Every cable and the air line enter a robot's base through this plate. 150 a year.

Datum: plate centre, x across, y up.

- Base: opening 290 × 170, M6 threads at x 0 and ±155, y ±96.
- Two power sockets: body 111 × 34, flange 140 × 43, four M4 screws at 130 × 32.
- One signal socket: body 51 × 34, flange 80 × 43, screws at 70 × 32.
- One round socket with a 20 thread, one air fitting with a 16 thread.
- A battery holder on a 146 × 88 cover, held by M5 screws at 130 × 60. It must come out with the power on.
- An M6 earth point for each power socket.
- The sockets' screens need a conducting seat.
- Load: plugging forces and cable pull. Indoors, dusty.

The job is to fit six items over a 290 × 170 opening and keep them earthed. A flat 3 mm steel plate, 330 × 212, does it. It is cut by laser with all its windows, then tapped. I zinc-plate it, because paint would insulate the sockets' screens.

The two power sockets fill the lower row, centred at x ±73. Their flanges then stand 6 apart and span 286. Above them sit the signal socket at the left, the battery window in the middle and the two round holes at the right.

The battery window is 112 × 72, smaller than its cover, and four clinch nuts in the plate take the cover's screws. The batteries come out without disturbing a plug.

The M4 threads are cut straight into the sheet, where 3 mm gives four turns. The two M6 earth threads lie between the rows, close to both power sockets, so the earth wires stay short.

The part in CadQuery (millimetres):

```python
"""Connector plate."""

import cadquery as cq

CLEAR = {6: 6.6}
CLINCH_HOLE = 6.4
INLET_GAUGE = 3
INLET_SOCKETS = {"user": ((115, 58), 20), "air": ((115, 14), 16)}  # place and thread; the panel hole is 0.4 wider
BULKHEADS = {"shoulder power": ((73, -52), 130), "power": ((-73, -52), 130), "signal": ((-104, 43), 70)}  # place and screw pitch of the heavy-duty housings, sizes 24 B and 6 B
BULKHEAD_ROWS = (-16, 16)
BULKHEAD_WINDOW = 35
BATTERY_WINDOW = (112, 72)
BATTERY_PLACE = (15, 43)
EARTH_SPOTS = [(14, -13), (-14, -13)]


def oblong(width, height, radius, u=0, v=0):
    return (
        cq.Workplane("XY")
        .box(width, height, INLET_GAUGE, centered=(True, True, False))
        .edges("|Z")
        .fillet(radius)
        .translate((u, v, 0))
    )


def top(body):
    return body.faces(">Z").workplane(origin=(0, 0, INLET_GAUGE))


plate = oblong(330, 212, 8).cut(oblong(*BATTERY_WINDOW, 4, *BATTERY_PLACE))
for spot, pitch in BULKHEADS.values():
    plate = plate.cut(oblong(pitch - 18, BULKHEAD_WINDOW, 2, *spot))

plate = top(plate).rarray(155, 192, 3, 2).hole(CLEAR[6])
for spot, d in INLET_SOCKETS.values():
    plate = top(plate).pushPoints([spot]).hole(d + 0.4)
for spot, pitch in BULKHEADS.values():
    plate = top(plate).center(*spot).rarray(pitch, BULKHEAD_ROWS[1] - BULKHEAD_ROWS[0], 2, 2).hole(4)
plate = top(plate).center(*BATTERY_PLACE).rarray(130, 60, 2, 2).hole(CLINCH_HOLE)
plate = top(plate).pushPoints(EARTH_SPOTS).hole(6)

result = plate
```
